Close the round service opening under a robot's cast-iron base. The inside is kept at up to 0.4 bar of clean air, and the seal must hold that.

The seat is a machined face at the bottom of a recess 216 mm in diameter and 11 mm deep, measured up from the sole. The sole stands on the shop floor, so nothing may reach below it. The seat has eight M5 threads on a 196 mm circle, the first at 22.5°. A flat gasket, 0.8 mm thick when squeezed and open to 180 mm, goes in between. A plastic ring inside the opening rests on your part. Socket heads are 5 mm high. Floors get wet when the cell is washed. Expect 300 a year.

A flat disc does this job: S235 sheet, laser-cut with its holes in one go, and painted against wet floors.

Height decides the thickness. Of the 11 mm recess, the gasket takes 0.8 and the screw heads 5, so at most 5.2 mm is left. I use 4 mm, which keeps the heads 1.2 mm off the floor without counterbores.

Pressure is no problem at that thickness. Treated as a disc supported at the screw circle, it sees about 1.24 × 0.04 × (98 / 4)² = 30 MPa. The air pushes with 0.04 × π/4 × 180² = 1,020 N, or 127 N per screw.

The disc is 212 mm across, which leaves 2 mm all round in the recess and 8 mm of metal outside the screw centres. The eight holes are 5.5 mm. The face is plain, so the gasket and the plastic ring both lie flat on it.

CAD program (CadQuery, mm):

```python
"""Floor cover. Its gasket face lies on z = 0, and z points down to the shop floor."""

import cadquery as cq

CLEARANCE = {5: 5.5}

FLOOR_COVER = (212, 4)

result = (
    cq.Workplane("XY")
    .circle(FLOOR_COVER[0] / 2)
    .extrude(FLOOR_COVER[1])
    .faces(">Z")
    .workplane()
    .polarArray(196 / 2, 22.5, 360, 8)
    .hole(CLEARANCE[5])
)
```
